Wind one phase of a two-phase stepper motor. The motor must hold 2.35 N·m at 3.1 A in both phases, with 50 rotor teeth and a flux swing of ±82 µWb in each pole.

The phase uses four poles, 90° apart, of a 55 mm stack. Neighbours, from the shaft axis:
- Each pole, with its insulation, is 8 mm wide at its ends and 8.5 in the middle. The wire has room from 20.2 to 24.35 out, and 0.9 of plastic covers the pole's ends.
- The other phase fills the poles between, so each slot is shared at its middle, 22.5° from the pole. Its mouth into the bore, for the winding needle, is 1.85 wide.
- Rims stand 4.8 above both stack faces. At each pole a notch 8.4 wide lets the wire in through the rim, down to the plastic on the pole's end. The front one has 1.4 mm pegs at radius 25.9, between the poles.
- Start and finish pins: 1 mm, radius 25.9, at the rear, 90° apart. They stand free from 2.8 above the stack up to a board at 4.8. The rim is cut down to 2.8 round them, and to 3.8 from the start pin to its pole.

Neighbouring poles of the phase must oppose. Loss: up to 12 W cold. Surroundings 40 °C. 100,000 a year.

The torque sets the turns: 2.35 / (√2 × 50 × 3.1 × 82 µWb) = 131, so 33 on each of four poles.

Enamelled copper of 0.6 mm gives 19 m and 1.16 Ω, which is 11 W at 3.1 A. With 0.5 mm wire it would be 16 W.

The turns lie in six layers of six lanes at 0.65 pitch. A seventh layer would run into the other phase's coil at the inner lane.

One unbroken wire serves the whole phase, needle-wound in place, so there are no joints between its poles. Every pole is wound the other way from the last. Links between poles pass outside the front pegs and step by 0.7 at each, which clears the other phase's links. Both ends take two wraps round their pins, ready for solder.

At 11 A/mm² the winding needs varnish to carry its heat to the iron.

CAD program (CadQuery, mm):

```python
"""Coil. One length of wire for a whole phase."""

import math
import cadquery as cq

SHEET = 0.5
STATOR_SHEETS = 110
POLES = 8
POLE_W = 6.3
YOKE_AT = 25.45
STACK_L = STATOR_SHEETS * SHEET
POLE_PITCH = 360 / POLES
SADDLE_T = 0.9
RIM_H = 4.8
ENTRY_AT = 24.8
BOSS_AT = 25.9
PIN_D = 1
PIN_SEAT = 2.8
WIRE, WIRE_PITCH, WIRE_R = 0.6, 0.65, 0.9  # the pitch is the size over the enamel
WIRE_DRAWN = WIRE + 0.01  # with a skin of its enamel; the rest is left as the gap between turns
LANES, LAYERS, WRAPS, WRAP_PITCH = 6, 6, 2, 0.68  # 33 turns on a pole, two round a pin
WIRE_OFF = 1.4  # from the iron to the middle of the nearest wire
LINK_AT, LINK_R, LINK_STEP = 25.02, 2, 0.7  # a link from pole to pole steps toward the stack at each peg, and so clears the other phase's
FIRST_LAYER, FIRST_LANE = POLE_W / 2 + WIRE_OFF, YOKE_AT - WIRE_OFF


def tan(degrees):
    return math.tan(math.radians(degrees))


def polar(radius, degrees):
    return radius * math.cos(math.radians(degrees)), radius * math.sin(math.radians(degrees))


def turn(vector, degrees):
    """The vector, turned about the stack's axis."""
    c, s = polar(1, degrees)
    return cq.Vector(vector.x * c - vector.y * s, vector.x * s + vector.y * c, vector.z)


def corners(x, y):
    return [(x, y), (-x, y), (-x, -y), (x, -y)]


def bend(x, y, z, radius=WIRE_R, out=0, up=0):
    """A corner of the wire's middle line, with the stack from z = 0 to STACK_L. On its way round, the wire also moves sideways by out or up."""
    return cq.Vector(x, y, z), radius, cq.Vector(out, 0, up)


def over_end(rear, layer):
    height = SADDLE_T + WIRE / 2 + layer * WIRE_PITCH
    return STACK_L + height if rear else -height


def pole_turns(side, come, go):
    """The turns round the pole on +x, for a wire that comes along the rim at (x, z) and goes on at (x, z). It drops through the rim's notch to a first run on that side.
    It runs straight along the pole; over one end it changes lane, and in a layer's last lane it steps out to the next layer."""
    lanes = [(range(LANES)[:: -1 if layer % 2 else 1][k // 2], layer) for layer in range(LAYERS) for k in range(2 * LANES - 1)]
    runs = [(FIRST_LANE - lane * WIRE_PITCH, -(-1) ** k * (FIRST_LAYER + layer * WIRE_PITCH), layer) for k, (lane, layer) in enumerate([*lanes, lanes[-1]])]
    runs, rear = runs[side > 0:], come[1] > 0
    if len(runs) % 2 != (rear != (go[1] > 0)):
        runs.pop()
    path = [bend(come[0], 0, come[1], out=ENTRY_AT - come[0])]
    for here, there in zip([(ENTRY_AT, 0, 0), *runs], runs):
        shift = (there[0] - here[0]) / 2
        path += [bend(here[0] + k * shift, y, over_end(rear, here[2]), WIRE_R + layer * WIRE_PITCH, shift) for k, (_, y, layer) in enumerate((here, there))]
        rear = not rear
    return [*path, bend(*runs[-1][:2], go[1], out=go[0] - runs[-1][0])]


def coil_corners():
    """One phase, wound through: from its start pin round every second pole, each the other way than the last, to its finish pin.
    The links lie over the front insulator's rim, outside its pegs."""
    (x, y), r, rise = polar(BOSS_AT, -POLE_PITCH / 2), (PIN_D + WIRE) / 2, WRAP_PITCH / 4
    seat, low, peg = STACK_L + PIN_SEAT + WIRE / 2, -RIM_H - WIRE_PITCH / 2, LINK_AT * tan(POLE_PITCH / 2)
    wrap_up = [bend(x + dx, y + dy, seat + (k - 1) * rise, r, up=rise) for k, (dx, dy) in enumerate(corners(r, r) * WRAPS)]
    wrap_down = [(corner + shift, r, -shift) for corner, _, shift in wrap_up[::-1]]
    link = [bend(LINK_AT, peg, low - 2 * LINK_STEP, LINK_R, up=LINK_STEP), bend(peg, LINK_AT, low - LINK_STEP, LINK_R, up=LINK_STEP)]
    pin, arrive, leave = (x + r, wrap_down[0][0].z), (LINK_AT, low), (LINK_AT, low - 2 * LINK_STEP)
    poles = [[*wrap_up, *pole_turns(-1, pin, leave), *link], [*pole_turns(-1, arrive, leave), *link],
             [*pole_turns(1, arrive, leave), *link], [*pole_turns(-1, arrive, pin), *wrap_down]]
    return [(turn(corner, 2 * k * POLE_PITCH), radius, turn(shift, 2 * k * POLE_PITCH)) for k, path in enumerate(poles) for corner, radius, shift in path]


def coil_moves():
    """The wire's start, its bends and its last straight. A bend is: the straight before it, the way that the wire comes, the axis, angle and radius, and the move along that axis."""
    path, moves, used = coil_corners(), [], 0
    for (before, _, moved), (corner, radius, shift), (after, *_) in zip(path, path[1:], path[2:]):
        come, go = corner - before - moved, after - corner - shift
        axis, angle = come.cross(go).normalized(), round(math.degrees(come.getAngle(go)))
        leg = radius * tan(angle / 2)
        moves.append((round(come.Length - used - leg, 6), come.normalized(), axis, angle, radius, round(shift.dot(axis), 6)))
        used = leg
    return path[0][0] + path[0][2], moves, go.Length - used


def sides(solid):
    """The faces of a piece of wire, without its flat ends."""
    return [face for face in solid.Faces() if face.geomType() != "PLANE"]


start, moves, last = coil_moves()
middle = start
section = cq.Wire.makeCircle(WIRE_DRAWN / 2, start, moves[0][1])
skin = [cq.Face.makeFromWires(section)]
for feed, come, axis, angle, radius, shift in moves:
    if feed:
        skin += sides(cq.Solid.extrudeLinear(section, [], come * feed))
        section = section.translate(come * feed)
        middle = middle + come * feed
    inward = axis.cross(come)
    pivot = middle + inward * radius
    sections = [section.rotate(pivot, pivot + axis, turned).translate(axis * (shift * turned / angle)) for turned in range(0, angle + 1, 15)]
    if shift:
        skin += sides(cq.Solid.makeLoft(sections))
    else:
        skin += sides(cq.Solid.revolve(section, [], angle, pivot, pivot + axis))
    c, s = polar(1, angle)
    go = come * c + inward * s
    middle = pivot - axis.cross(go) * radius + axis * shift
    section = sections[-1]
skin += sides(cq.Solid.extrudeLinear(section, [], go * last))
skin.append(cq.Face.makeFromWires(section.translate(go * last)))
coil = cq.Solid.makeSolid(cq.Shell.makeShell(skin)).fix()

result = cq.Workplane(obj=coil)
```
